Two of these keep a sliding door in line, so we need 60,000 a year. Each turns on an upright axis inside a steel channel that opens downward.

Heights are above the carriage plate beneath. The channel is 18 mm wide, its walls come down to 5 mm and its roof is at 11 mm. The roller rides on a bought 695 ball bearing, 13 mm outside and 4 mm wide, from 2.8 to 6.8 mm up, with 0.3 mm corners and shields inside an 11.2 mm circle. The pin's end, 6.4 mm across, stands 0.8 mm above the bearing and does not turn.

The side load is 150 N. The roller goes on last, from above, by hand, and must not lift off in use. Grit and road water must stay off the bearing; -30 to +80 °C.

I make it a closed cap in acetal, which runs quietly on steel and is springy enough to snap on. The solid top keeps water and grit from falling into the bearing.

The tread is 17 mm across, leaving 1 mm in the channel, so it touches one wall at a time and rolls. Its widest line is 5.5 mm up, only 0.7 mm from the balls' mid-plane, so the side load hardly tips the bearing. Below it the skirt narrows to 15.5 mm and stops 1 mm above the plate. Road spray from below still gets in through that gap, and shields, which don't rub, don't hold water back. So I ask the carriage's designer to order the 695 with rubbing nitrile rubber seals (2RS) in place of shields, in the same 13 x 4 mm size and inside the same 11.2 mm circle, which the ledge clears. The seals keep water and grit from the balls, though spray still wets the underside of the rings, and they stand -30 to +80 °C.

Inside, a ledge rests on the outer ring alone, and the 1.5 mm roof clears the fixed pin by 0.4 mm. A bead of 0.25 mm catches under the ring's rounded corner. It stretches by 0.55 / 12.45 = 4.4% as it snaps on. Both flanks of the bead slope, so it also strips off a plain core in the mould, at 4%, and the tool needs no collapsing core.

The model, in CadQuery:

```python
"""Guide roller. A cap that grips its bearing's outer ring; both flanks of the bead slope, so that it strips off a plain core."""

from math import radians, tan
import cadquery as cq

EDGE = 0.4
PRESS = 0.05
SMALL_D = 13  # size 695-2RS: rubbing seals, as spray gets in under the skirt
SMALL_W = 4
BEARING_R = 0.3
GUIDE_D, GUIDE_TOP, TREAD_Z, GUIDE_R = 17, 9.5, 5.5, 0.8
SKIRT_D, SKIRT_Z = 15.5, 1
CAP_T, CAP_ROOM = 1.5, 1.2  # the roof; the room between it and the bearing
LEDGE, BEAD = 0.7, 0.25  # a ledge stands on the outer ring, and a bead snaps under it
POST_H = GUIDE_TOP - CAP_T - CAP_ROOM - SMALL_W
DRAFT = tan(radians(1))


def circle_at(z):
    """A test for the circular edges at height z."""
    return lambda e: e.geomType() == "CIRCLE" and abs(e.Center().z - z) < 1e-4


r, skirt, bore = GUIDE_D / 2, SKIRT_D / 2, (SMALL_D - PRESS) / 2
waist, roof, catch = TREAD_Z - 2 * (r - skirt), GUIDE_TOP - CAP_T, POST_H + BEARING_R / 2
outside = [(0, GUIDE_TOP), (r - (GUIDE_TOP - TREAD_Z) * DRAFT, GUIDE_TOP), (r, TREAD_Z),
           (skirt, waist), (skirt - (waist - SKIRT_Z) * DRAFT, SKIRT_Z)]
bead = [(bore + BEAD, SKIRT_Z), (bore - BEAD, catch - 2 * BEAD), (bore - BEAD, catch - BEAD), (bore, catch)]
ledge = [(bore, roof - CAP_ROOM), (bore - LEDGE, roof - CAP_ROOM), (bore - LEDGE, roof)]

result = (
    cq.Workplane("XZ")
    .polyline([*outside, *bead, *ledge, (0, roof)])
    .close()
    .revolve(360, (0, 0, 0), (0, 1, 0))
    .faces(">Z").edges().fillet(GUIDE_R)
    .edges().filter(circle_at(waist)).fillet(GUIDE_R)
    .faces("<Z").edges(cq.selectors.RadiusNthSelector(-1)).fillet(EDGE)
    .edges().filter(circle_at(roof)).fillet(EDGE)
)
```
